Two gripper fingers slide apart and together on balls in this piece, which is fixed to the front of an aluminium body. Datum: centre of the seat on the body; x forward, z along the travel.
- Balls: 2.5 mm, in two rows centred at x = 7.3, y = ±5.5. The worst ball carries 107 N.
- Fingers: 10 mm wide, with their backs at x = 5.1. With their end plates they sweep z = ±24.8. From x = 11.5 forward the space belongs to them.
- Levers: a 5 mm ball tip reaches through the seat to each finger, its centre moving between z = 10.5 and 15.5, and likewise at negative z.
- Body: M3 threads at y ±10.2, z ±18; 2.5 mm dowels standing 3.5 mm proud at y ±9.5, z 0.
- Humid storage, no seals over the balls.
- The shop's grinder cuts curves as short facets.
- 10,000 a year.

A 107 N load on a 2.5 mm ball calls for a hard track, and humid storage for a stainless one. High-carbon 420 at 55 HRC answers both. Investment casting brings the channel and windows close to size; seat, flanks and tracks are ground after hardening.

The guide is 50 mm long to cover the fingers' sweep, and 9.5 mm high. Its channel is 12 mm wide, 1 mm clear of the finger on each side, with the floor 0.3 mm behind the finger's back.

Each track is a gothic arch of 1.35 mm radius, so a ball bears at 45 degrees on both flanks. Facets 5 degrees apart stay within 1.3 µm of it. Small cones at the track ends lead the balls in.

Two windows, 6 × 11.5 mm, pass the lever tips with 0.8 mm to spare at each end of their swing. The screws are countersunk, and their holes leave 1.2 mm of steel at the thinnest spot behind the tracks. The dowel holes are 2.6 mm, a slip fit.

The model, in build123d:

```python
"""Guide. The seat is at x = 0 and the fingers' side at -x: x runs rearward here, against the brief's."""

import math
from build123d import *

LEAD_IN = 0.3
DRILL_POINT = 140
REAM_STOCK = 0.2  # on the diameter
REAM_RUN_OUT = 1
SHAFT_Z = 13
GUIDE_L, GUIDE_W, GUIDE_H, GUIDE_EDGE = 50, 27.4, 9.5, 0.6
WAY_W, WAY_FLOOR, WAY_CORNER = 12, 4.8, 0.5
BALL_D = 2.5
TRACK_X, TRACK_Y = -7.3, 5.5  # the line of the balls' centres
ARCH_R, CONTACT_ANGLE = 1.35, 45  # gothic-arch tracks: each ball bears at four points
TRACK_LEAD = 0.4  # leads the balls in at each end of a track
FLUTE_X, FLUTE_W, FLUTE_DEPTH = -5, 2, 0.4
RELIEF_W, RELIEF_DEPTH = 10, 0.4
WINDOW_W, WINDOW_L, WINDOW_R = 6, 11.5, 2
BOLT_Y = 10.2
BOLT_Z = 18
BOLT_SEAT_D, BOLT_SEAT_DEPTH = 5.7, 0.6  # a cone below this depth, so that the wall stays whole behind the ball track
BOLT_CLEAR_D = 3.4
DOWEL_Y = 9.5
DOWEL_SLIP_D, DOWEL_SLIP_DEPTH = 2.6, 4.5
BOTH = (1, -1)
BOLT_SPOTS = [(a * BOLT_Y, b * BOLT_Z) for a in BOTH for b in (a, -a)]  # y, z
DOWEL_SPOTS = [(a * DOWEL_Y, 0) for a in BOTH]  # y, z
DOWN = (Align.CENTER, Align.CENTER, Align.MAX)


def point_length(d):
    return d / 2 / math.tan(math.radians(DRILL_POINT / 2))


def ream_drill(d):
    return round(d - REAM_STOCK, 1)


def mouths(points, outward):
    """Places for holes in a face that looks along outward."""
    return Locations(*[Plane(point, z_dir=outward).location for point in points])


def lead_in(d, size=LEAD_IN):
    Cone(d / 2, d / 2 + size, size, align=DOWN, mode=Mode.SUBTRACT)


def spot_hole(d):
    Cone(0, d / 2, d / 2, align=DOWN, mode=Mode.SUBTRACT)


def drilled_hole(d, depth):
    point = Solid.make_cone(d / 2, 0, point_length(d), Plane((0, 0, -depth), z_dir=(0, 0, -1)))
    Cylinder(d / 2, depth, align=DOWN, mode=Mode.SUBTRACT)
    add(point, mode=Mode.SUBTRACT)


def chamfered_hole(d, depth):
    Cylinder(d / 2, depth, align=DOWN, mode=Mode.SUBTRACT)
    lead_in(d)


def reamed_hole(d, depth):
    chamfered_hole(d, depth)
    drilled_hole(ream_drill(d), depth + REAM_RUN_OUT)


def arch_centre(side, way, flank):
    """Centre of one flank's arc, in the track on that side which is hollowed toward way in y."""
    shift, angle = ARCH_R - BALL_D / 2, math.radians(CONTACT_ANGLE)
    return TRACK_X - flank * shift * math.sin(angle), side * TRACK_Y - way * shift * math.cos(angle)


def track_section(side, way, stock):
    with BuildSketch() as arch:
        with Locations(arch_centre(side, way, 1)):
            Circle(ARCH_R - stock)
        with Locations(arch_centre(side, way, -1)):
            Circle(ARCH_R - stock, mode=Mode.INTERSECT)
    return arch.sketch


def track_lead_ins(middle, length):
    for end in BOTH:
        with mouths([(TRACK_X, side * TRACK_Y, middle + end * length / 2) for side in BOTH], (0, 0, end)):
            spot_hole(BALL_D + 2 * TRACK_LEAD)


def guide_blank(stock=0):
    """The guide without its drilled holes. Stock is left in the tracks and on the way's floor."""
    with BuildPart() as guide:
        Box(GUIDE_H, GUIDE_W, GUIDE_L, align=(Align.MAX, Align.CENTER, Align.CENTER))
        with BuildSketch():
            with Locations((-WAY_FLOOR - stock, 0)):  # the fingers' way
                RectangleRounded(GUIDE_H, WAY_W, WAY_CORNER, align=(Align.MAX, Align.CENTER))
        extrude(amount=GUIDE_L / 2, both=True, mode=Mode.SUBTRACT)
        ends, along = guide.faces().filter_by(Plane.XY).edges(), guide.edges().filter_by(Axis.Z).group_by(Axis.X)
        fillet(ends + along[0] + along[-1], GUIDE_EDGE)
        with BuildSketch():
            for side in BOTH:
                add(track_section(side, side, stock))
            with Locations((FLUTE_X, -GUIDE_W / 2)):  # a flute along one flank
                Trapezoid(FLUTE_W, FLUTE_DEPTH, 45, align=(Align.CENTER, Align.MIN))
            Rectangle(2 * RELIEF_DEPTH, RELIEF_W)
        extrude(amount=GUIDE_L / 2, both=True, mode=Mode.SUBTRACT)
        track_lead_ins(0, GUIDE_L)
        with BuildSketch(Plane.YZ):  # windows for the levers
            with GridLocations(0, 2 * SHAFT_Z, 1, 2):
                RectangleRounded(WINDOW_W, WINDOW_L, WINDOW_R)
        extrude(amount=-GUIDE_H, mode=Mode.SUBTRACT)
    return guide.part


with BuildPart() as guide:
    add(guide_blank())
    with mouths([(BOLT_SEAT_DEPTH - GUIDE_H, *spot) for spot in BOLT_SPOTS], (-1, 0, 0)):
        CounterSinkHole(BOLT_CLEAR_D / 2, BOLT_SEAT_D / 2, counter_sink_angle=90)
    with mouths([(0, *spot) for spot in DOWEL_SPOTS], (1, 0, 0)):
        reamed_hole(DOWEL_SLIP_D, DOWEL_SLIP_DEPTH)

result = guide.part
```
